The control box of a driverless truck hangs between two posts. This job is its wall: back, sides and door surround. 120 a year.

Heights are from the box's underside, and depths from the door plane.

- The posts' inner faces are 700 apart. Each has three M8 threads at depth 180, heights 55, 235 and 335, and a 36 mm cable hole at height 135.
- Floor and roof plates, 4 mm each, make the box 385 high. The back is at depth 230.
- The door has a frame of 30 mm profile, screwed on by four M6 at 15 mm from the sides, heights 65 and 320.
- Each side takes a light strip with a 20 x 230 body at depth 38, height 207, and M4 screws 256 apart.
- An electronics tray fixes to the back with M5 screws at ±306 from the middle, heights 62.5 and 322.5.

The box with all it carries weighs about 50 kg. There is no fan. Indoor dust.

One strip of 3 mm S235, cut by laser and folded four times, makes back, both sides and two door lips. There is no vertical seam to weld. The lips are 29.5 mm wide, end flush with the inside of the door's frame, and stiffen the open side.

The wall is 377 mm high, so the floor and roof plates close it at exactly 385. They are welded on and make it rigid enough to hang 50 kg from six M8 bolts, about 80 N each at rest.

The wall is 699 mm over its sides, 1 mm less than the gap between the posts. At 700 mm it would not surely go in, since folds, welds and paint can add some tenths. The designer of the floor and roof plates is asked to make them 699 mm wide too, and the welds are ground flush where the posts lie. The bolts then draw up the 0.5 mm left on each side. The door stays 700 mm wide and stands out 0.5 mm on each side, so its screw holes lie 15 mm from the door's sides and 14.5 mm from the wall's.

Sheet of 3 mm is too thin for good threads, so the door and light strips screw into rivet nuts. Their holes are drilled in a jig for a close fit. The post bolts and tray screws pass through plain holes.

Without a fan, heat must leave by itself. Two rows of seven slots, 50 x 6, lie 18 mm from the back's lower and upper edges, so cool air enters below and warm air leaves above. Each light strip's opening is 1 mm larger than its body.

CAD program (build123d, mm):

```python
"""Box shell.

The origin is on the floor under the truck, midway between the posts. The box's underside is at z = 1505
and this wall begins at 1509. The door plane is at y = -100 (BOX_REAR), the box's back at y = 130 (BOX_FRONT).
"""

import math
from build123d import *

POST_Y = 80
POST_PLAY = 0.5  # on each side, so that the box goes in between the posts
BOX_HALF, BOX_Z, BOX_TOP, BOX_REAR, BOX_FRONT, BOX_T, BOX_LID_T, PROFILE = 350, 1505, 1890, -100, 130, 3, 4, 30
BOX_MID = (BOX_Z + BOX_TOP) / 2
BOX_BOLT_ZS, FRAME_SCREW_ZS = (1560, 1740, 1840), (1570, 1825)
BOX_DUCT_Z = 1640
BOX_DUCT_D = 36
STRIP_Y, STRIP_Z, STRIP_L, STRIP_W, STRIP_PITCH = -62, 1712, 230, 20, 256
TRAY_HALF = 290
TRAY_EAR = 28
TRAY_HOLES = [(x * (TRAY_HALF + TRAY_EAR / 2 + 2), z) for x in (-1, 1) for z in (-130, 130)]
CLEARANCE = {3: 3.4, 4: 4.5, 5: 5.5, 6: 6.6, 8: 9, 10: 11, 12: 13.5, 16: 17.5}
RIVET_NUT = {4: (6, 10), 5: (7, 12), 6: (9, 14), 8: (11, 16)}  # hole, length
UP = (0, 0, 1)
RIGHT = (1, 0, 0)
AFT = (0, -1, 0)
SIDES = (-1, 1)


def outline(*corners, bevel=False, on=Plane.XY):
    """A closed outline. A corner's third number rounds it, or with bevel chamfers it."""
    points = [c[:2] for c in corners]
    if sum(a[0] * b[1] - a[1] * b[0] for a, b in zip(points, points[1:] + points[:1])) < 0:
        points.reverse()
    with BuildSketch(on) as shape:
        Polygon(*points, align=None)
        for x, y, size in (c for c in corners if len(c) > 2):
            (chamfer if bevel else fillet)(shape.vertices().sort_by_distance((x, y, 0))[0], size)
    return shape.sketch


def beside(line, distance):
    """The line that runs a distance to the left of another, with its bends."""
    ways = [(Vector(*b[:2]) - Vector(*a[:2])).normalized() for a, b in zip(line, line[1:])]
    result = []
    for corner, before, after in zip(line, ways[:1] + ways, ways + ways[-1:]):
        mitre = (before + after) / (1 + before.dot(after))
        radius = [corner[2] - math.copysign(1, before.cross(after).Z) * distance] if len(corner) > 2 else []
        result.append((corner[0] - mitre.Y * distance, corner[1] + mitre.X * distance, *radius))
    return result


def bent(thickness, *line, on=Plane.XY):
    """The section of a bent plate whose metal lies to the left of the line."""
    return outline(*line, *reversed(beside(line, thickness)), on=on)


def both(points):
    return [(side * x, y) for side in SIDES for x, y in points]


def bores(diameter, places):
    """Plain holes right through."""
    with Locations(*places):
        Hole(diameter / 2)


def clear(size, places):
    bores(CLEARANCE[size], places)


def pockets(diameter, depth, places):
    """Holes of a set depth, under faces whose z points out of the metal."""
    with Locations(*places):
        Cylinder(diameter / 2, depth, align=(Align.CENTER, Align.CENTER, Align.MAX), mode=Mode.SUBTRACT)


def aim(point, way):
    """At a point, with z along a way; y stays upright where it can."""
    way = Vector(way).normalized()
    return Location(Plane(point, x_dir=RIGHT if abs(way.Z) > 0.999 else Vector(UP).cross(way), z_dir=way))


def across(y):
    """For a plate drawn in x and z, whose front face lies at y."""
    return aim((0, y, 0), AFT)


def upon(place, points, z=0):
    return [place * Pos(x, y, z) for x, y in points]


def shifted(points, x, y):
    return [(x + a, y + b) for a, b in points]


BOX_WALL_Z = BOX_Z + BOX_LID_T
FRAME_NUTS = upon(across(BOX_REAR), both([(BOX_HALF - PROFILE / 2, z) for z in FRAME_SCREW_ZS]))

lip, half, radius = BOX_HALF - PROFILE, BOX_HALF - POST_PLAY, 2 * BOX_T
plan = bent(BOX_T, (lip, BOX_REAR), (half, BOX_REAR, radius), (half, BOX_FRONT, radius), (-half, BOX_FRONT, radius), (-half, BOX_REAR, radius), (-lip, BOX_REAR), on=Plane.XY.offset(BOX_WALL_Z))
with BuildPart() as shell:
    extrude(plan, amount=BOX_TOP - BOX_Z - 2 * BOX_LID_T)
    clear(8, [aim((0, POST_Y, z), RIGHT) for z in BOX_BOLT_ZS])
    bores(BOX_DUCT_D, [aim((0, POST_Y, BOX_DUCT_Z), RIGHT)])
    bores(RIVET_NUT[4][0], [aim((0, STRIP_Y, STRIP_Z + side * STRIP_PITCH / 2), RIGHT) for side in SIDES])
    with BuildSketch(Plane.YZ):
        with Locations((STRIP_Y, STRIP_Z)):
            RectangleRounded(STRIP_W + 1, STRIP_L + 1, 3)
    extrude(amount=BOX_HALF, both=True, mode=Mode.SUBTRACT)
    with BuildSketch(Plane.XZ.offset(-BOX_FRONT)):
        with Locations((0, BOX_Z + 22), (0, BOX_TOP - 22)):
            with GridLocations(70, 0, 7, 1):
                SlotOverall(50, 6)  # vents
    extrude(amount=BOX_T, mode=Mode.SUBTRACT)
    pockets(RIVET_NUT[6][0], BOX_T, FRAME_NUTS)
    pockets(CLEARANCE[5], BOX_T, upon(across(BOX_FRONT - BOX_T), shifted(TRAY_HOLES, 0, BOX_MID)))

result = shell.part
```
